Output shaft for a side brush drive, two per robot, 400,000 a year. It takes the last gear stage and turns the brush at 190 rpm with 0.05 N m; a jam can bring 0.22 N m before the current is cut.

Datum: shaft axis, z = 0 at 0.1 mm above the lower bearing's top face, z up.

- The driving pinion is acetal and has 12 teeth, module 0.5, 20 degrees, shifted by +0.3. Its axis is 14 mm away and it covers z = 0 to 3.5, where the 22.7 mm wheel moulded on it begins.
- The bearing is a plain 8.15 mm bore in nylon, z = -0.1 to -2.2.
- A fixed 2 mm steel pin comes down from the case to z = -0.8 and steadies the upper end. The case's boss round it ends at z = 3.3.
- The brush has a 5.6 mm square socket from z = -4.2 to -11.7, which narrows downward by 1 degree a side. A 2.2 x 9.5 mm tapping screw holds it, with its head bearing at z = -13.7. Owners change the brush from below with a screwdriver.

There is hair and damp dust below the bearing.

Gear, journal and brush seat are one acetal moulding. It runs dry on nylon and on the steel pin, and there is no joint to slip. Its teeth meet an acetal pinion, a pair that wears fast when dry, so they need a little grease before the case is closed.

The pinion and the 14 mm distance call for 44 teeth, shifted by -0.3. They are 3.2 mm wide, which leaves 0.1 mm under the case's boss. In a jam 0.22 N m puts 20 N on a tooth. Near the tip, 1.06 mm above a root 0.88 mm thick, radii not counted, that makes about 50 MPa, three quarters of what acetal stands. In sharp corners at the roots repeated jams could start a crack, so each has a radius of 0.15 mm. The radii stay clear of the pinion, which bears on the flanks only from 0.4 mm above the root.

The journal is 8 mm across and runs down to z = -4.2, through the bearing. Below it a 5.5 mm square enters the brush. The square carries the torque, at well under 10 MPa in a jam, so the screw in its end only keeps the brush from dropping off.

A 2.1 mm blind bore from above takes the steel pin over 4 mm. Shaft and gear are thus held at both ends, and the bore does not break through to the screw's hole.

The part in build123d (millimetres):

```python
"""Brush spindle. The brief's z = 0 lies at z = 27.2 here."""

import math
from build123d import *

DRAFT = 0.5
PIN_DRAFT = 0.7
SMALL_PILOT = 1.75
LEAD_IN = 0.3
FINE = 0.5
SHIFT = 0.3
BACKLASH = 0.1
ROOT_R = 0.15  # in sharp roots repeated jams could start a crack
BRUSH_Z = 44
BRUSH_PLANES = [(27.2, 30.4), (30.7, 33.9), (34.2, 37.4)]


def polar(r, angle, at=(0, 0)):
    return at[0] + r * math.cos(math.radians(angle)), at[1] + r * math.sin(math.radians(angle))


def outline(points, r=0):
    clockwise = sum(a[0] * b[1] - a[1] * b[0] for a, b in zip(points, points[1:] + points[:1])) < 0
    face = Face(Wire.make_polygon([(*p, 0) for p in (points[::-1] if clockwise else points)]))
    return face.fillet_2d(r, face.vertices()) if r else face


def rect(x0, x1, y0, y1, r=0):
    return outline([(x0, y0), (x1, y0), (x1, y1), (x0, y1)], r)


def panel(w, h, r=0, x=0, y=0):
    return rect(x - w / 2, x + w / 2, y - h / 2, y + h / 2, r)


def teeth(module, count, shift=0.0):
    """Involute spur teeth, 20 degrees, thinned for backlash and rounded at the root; the first tooth points along +x."""
    pressure, pitch = math.radians(20), module * count / 2
    base, root, tip = pitch * math.cos(pressure), pitch - module * (1.25 - shift), pitch + module * (1 + shift)
    involute = lambda a: math.tan(a) - a
    thick = (math.pi / 2 + 2 * shift * math.tan(pressure) - BACKLASH) / count + involute(pressure)
    half = lambda r: math.degrees(thick - involute(math.acos(min(base / r, 1))))
    start = max(base, root + 1.1 * ROOT_R)  # the flank's straight foot has room for the radius
    radii, edges = (start, start + 0.45 * (tip - start), tip), []
    for k in range(count):
        at, step = 360 * k / count, 360 / count
        up, down = [polar(r, at - half(r)) for r in radii], [polar(r, at + half(r)) for r in radii[::-1]]
        gap = [down[-1], *([polar(root, at + half(start)), polar(root, at + step - half(start))] if root < start else []), polar(start, at + step - half(start))]
        edges += [Edge.make_three_point_arc(*up), Edge.make_line(up[-1], down[0]), Edge.make_three_point_arc(*down), *(Edge.make_line(a, b) for a, b in zip(gap, gap[1:]))]
    face = Face(Wire(edges))
    return face.fillet_2d(ROOT_R, [v for v in face.vertices() if math.hypot(v.X, v.Y) < root + 0.01])


ALONG = {"Z": (Plane.XY, 1), "X": (Plane.YZ, 1), "Y": (Plane.XZ, -1)}


def prism(sketch, a, b, lean=DRAFT, axis="Z"):
    """The sketch extruded from a to b along an axis, narrowing by lean degrees. Across X it is drawn in (y, z), across Y in (x, z)."""
    plane, sign = ALONG[axis]
    start, way = plane.offset(sign * a), plane.z_dir * sign * math.copysign(1, b - a)
    solid = extrude(start * sketch.face(), abs(b - a), dir=way, mode=Mode.PRIVATE).solid()
    if lean:
        solid = solid.draft([f for f in solid.faces() if abs(f.normal_at().dot(way)) < 0.5], Plane(start.origin, z_dir=way), lean)
    return solid


def pad(sketch, a, b, lean=DRAFT, axis="Z"):
    return add(prism(sketch, a, b, lean, axis))


def cut(*solids):
    return add(list(solids), mode=Mode.SUBTRACT)


def section(points):
    """A profile (r, z) to revolve about Z."""
    return Plane.XZ * outline(points)


def turned(points):
    return revolve(section(points), Axis.Z, mode=Mode.PRIVATE).solid()


def bore(d, x, y, mouth, end, axis="Z", lean=0):
    """A hole with a lead-in at its mouth; a drafted one measures d at half its depth."""
    plane, sign = ALONG[axis]
    mouth, end, off = sign * mouth, sign * end, abs(end - mouth) / 2 * math.tan(math.radians(lean))
    return plane * Pos(x, y) * turned([(0, mouth), (d / 2 + off + LEAD_IN, mouth), (d / 2 + off, mouth + math.copysign(LEAD_IN, end - mouth)), (d / 2 - off, end), (0, end)])


def cored(d, x, y, mouth, end, axis="Z"):
    return bore(d, x, y, mouth, end, axis, PIN_DRAFT)


def pin(d, x, y, root, tip, axis="Z", lean=0):
    """A round pin with a chamfered tip."""
    plane, sign = ALONG[axis]
    root, tip, r = sign * root, sign * tip, d / 2 - abs(tip - root) * math.tan(math.radians(lean))
    return plane * Pos(x, y) * turned([(0, root), (d / 2, root), (r, tip - math.copysign(LEAD_IN, tip - root)), (r - LEAD_IN, tip), (0, tip)])


with BuildPart() as p:
    pad(teeth(FINE, BRUSH_Z, -SHIFT), *BRUSH_PLANES[0], 0)
    add(pin(8, 0, 0, BRUSH_PLANES[0][0], 23, lean=PIN_DRAFT))
    pad(panel(5.5, 5.5, 1), 23, 15.7, 1)
    cut(bore(2.1, 0, 0, BRUSH_PLANES[0][1], 25.5), cored(SMALL_PILOT, 0, 0, 15.7, 24.5))

result = p.part
```
